An 8 mm round rod slides up and down beside a machine's column, up to 10 mm each way, when the moving crosshead meets a travel stop. This part rides on the rod and works two roller switches, one for each direction. With its middle at rest as datum, the rollers are 6 mm in diameter, centred 15 mm above and below and 9 mm from the rod's axis; each can be pushed back 2.5 mm at most. A roller must be free at rest, pressed by more than 1 mm once the rod has moved 3 mm, and still pressed at 10 mm. The part's height on the rod must be adjustable at assembly. Forces are a few newtons, in a dry, covered place. One per machine makes 200 a year.

A round cam works the same however it is turned on the rod, so I make it on the lathe, from 11SMnPb30 for quick cutting, and nickel-plate it. One ramp is turned on the bar, the other after parting off.

The rollers' near side is 6 mm from the axis. The middle land, 20 mm long and 16 mm in diameter, therefore pushes them back 2 mm, inside their 2.5. At each end a 4 mm ramp drops to a radius of 5.7 mm, so the end passes under the roller instead of butting against it. After 3 mm of travel the roller stands halfway up the ramp and is pressed about 1.3 mm. At 10 mm it sits on the land, 5 mm from the middle.

The bore is 8.1 mm, and one M4 thread from the side takes a set screw, which lets the fitter place the cam by trial.

CAD program (OpenSCAD, mm):

```openscad
// Limit cam.

$fn = 96;

LIMIT_D = 8;
COLLAR_BORE = LIMIT_D + 0.1;
COLLAR_D = 16;
CAM_LAND = 20;
CAM_RAMP = 4;
CAM_LIFT = 2.3;

eps = 0.01;

r = COLLAR_D / 2;
land = CAM_LAND / 2;
end = CAM_LAND / 2 + CAM_RAMP;

difference() {
    rotate_extrude()
        polygon([
            [0, -end],
            [r - CAM_LIFT, -end],
            [r, -land],
            [r, land],
            [r - CAM_LIFT, end],
            [0, end]
        ]);

    translate([0, 0, -end - eps])
        cylinder(d = COLLAR_BORE, h = 2 * end + 2 * eps);

    rotate([90, 0, 0])
        cylinder(d = 4, h = r + eps);  // M4
}
```
